Cooling water reaches a copper TIG torch head at the bottom of a long lance through one of these, and returns through another.

Heights are from the floor of the head's socket:

- Socket in the head: 6.1 mm across, 10 mm deep. The joint must stay tight beside a 280 A arc.
- The lance is straight. The tube runs 8 mm from its axis inside a 25 mm bore, next to a solid copper conductor that is also fixed in the head.
- Near the top it slides through 6.1 mm holes in an insulating cap and a terminal. The terminal's top is at 1,466.
- A push-in elbow for 6 mm tube goes on the end. It reaches 16 mm below the tube's end and 15 mm above. The gas line's own elbow starts at 1,506.
- Water at 4 bar. The tube is live at arc voltage.
- 40 a year, two in each lance.

This is a straight length of drawn copper tube, 6 mm outside and 4 mm inside, sawn to 1,490 mm.

Copper is chosen for the joint and the heat. It silver-brazes to the copper head with a 0.05 mm gap all round, and it expands at the same rate as the head, so heat strains the joint little. Tube and conductor do not pull on each other when the lance warms, because the tube slides in the cap and the terminal.

The socket and the elbow both ask for 6 mm outside. A 1 mm wall leaves a 4 mm bore for the water. At 4 bar the wall sees about 1 MPa, so the thickness serves handling, brazing and the elbow's grip.

The length places the elbow. With the tube's end at 1,490, the elbow fills 1,474 to 1,505. That is 8 mm above the terminal and 1 mm below the gas line's elbow, so the two pass each other.

There are no bends or threads, and with the elbows and the terminal off the tube can be drawn down out of the cap with the head for repair.

The model, in CadQuery:

```python
"""Core tube. z = 0 is its top end, 1,490 mm above the floor of the head's socket."""

import cadquery as cq

LANCE = (32, 28, 1090)
BARREL = (40, 345)
LANCE_LAP = 15
CORE_TUBE = (6, 4)
TORCH_Z = -LANCE[2] + LANCE_LAP - BARREL[1]
CORE_LAP = 10
WATER_TOP = 80


def tube(d, inside, length):
    return cq.Workplane("XY").circle(d / 2).circle(inside / 2).extrude(-length)


result = tube(*CORE_TUBE, WATER_TOP - TORCH_Z - CORE_LAP)
```
